- Last-resort end stop for the base axis of a robot arm, at radius 65 from the axis.
- Stands upright in an aluminium casting, yield about 200 MPa, with solid metal for 38 mm below the datum. Above the datum it is free to lean sideways along a groove 11 wide, up to 42° each way.
- A lug on the turning part passes from 29 above the datum upward; the ceiling is at 42.
- A bought rubber sleeve, bore 7.6, outside 12, length 12, softens the touch.
- The drive's peak, 137 N m, must leave the pin unharmed.
- A full-speed overrun brings about 80 J. The casting must survive; the pin may be replaced.
- 300 a year.

The pin must stay straight under normal force and spend itself in a crash. A hardened dowel could snap, so it is turned from tough 42CrMo4 bar, sold quenched and tempered (yield at least 750 MPa) and used so, and ground.

Peak torque gives 137 / 0.065 = 2.1 kN at the lug, 34.5 above the datum. On a 10 mm shank that is 2,100 × 34.5 / 98 = 740 MPa, below yield. In an overrun it folds at 4 to 5 kN: about 150 N m through 42° takes 110 J, more than the 80 J that arrive.

The seat is 32 deep, because the casting must outlast the pin. At 5 kN the pressure at its mouth is 5,000 / (10 × 32) × (4 + 6 × 34.5 / 32) = 164 MPa.

The shank is 10.02 for a press fit, with a chamfer to start it. From 28 to 40 the pin steps down to 8, so the sleeve grips it and rests on a shoulder, with 2 mm left to the ceiling.

CAD program (CadQuery, mm):

```python
"""Stop pin."""

import cadquery as cq

LEAD = 0.5  # lead-in chamfer
FIT = 0.02  # press fit: the shank's excess over its 10 mm hole, on the diameter
STOP_PIN = 10
STOP_PIN_TIP = 8
STOP_PIN_DEPTH = 32
STOP_ROOT = 158
BUFFER_AT = 186
BUFFER = (7.6, 12, 0, 12)

d = STOP_PIN + FIT
shoulder = BUFFER_AT - STOP_ROOT

result = (
    cq.Workplane("XY", origin=(0, 0, -STOP_PIN_DEPTH))
    .circle(d / 2)
    .extrude(STOP_PIN_DEPTH + shoulder)
    .faces("<Z")
    .edges()
    .chamfer((d - STOP_PIN_TIP) / 2)
    .faces(">Z")
    .workplane()
    .circle(STOP_PIN_TIP / 2)
    .extrude(BUFFER[3])
    .faces(">Z")
    .edges()
    .chamfer(LEAD)
)
```
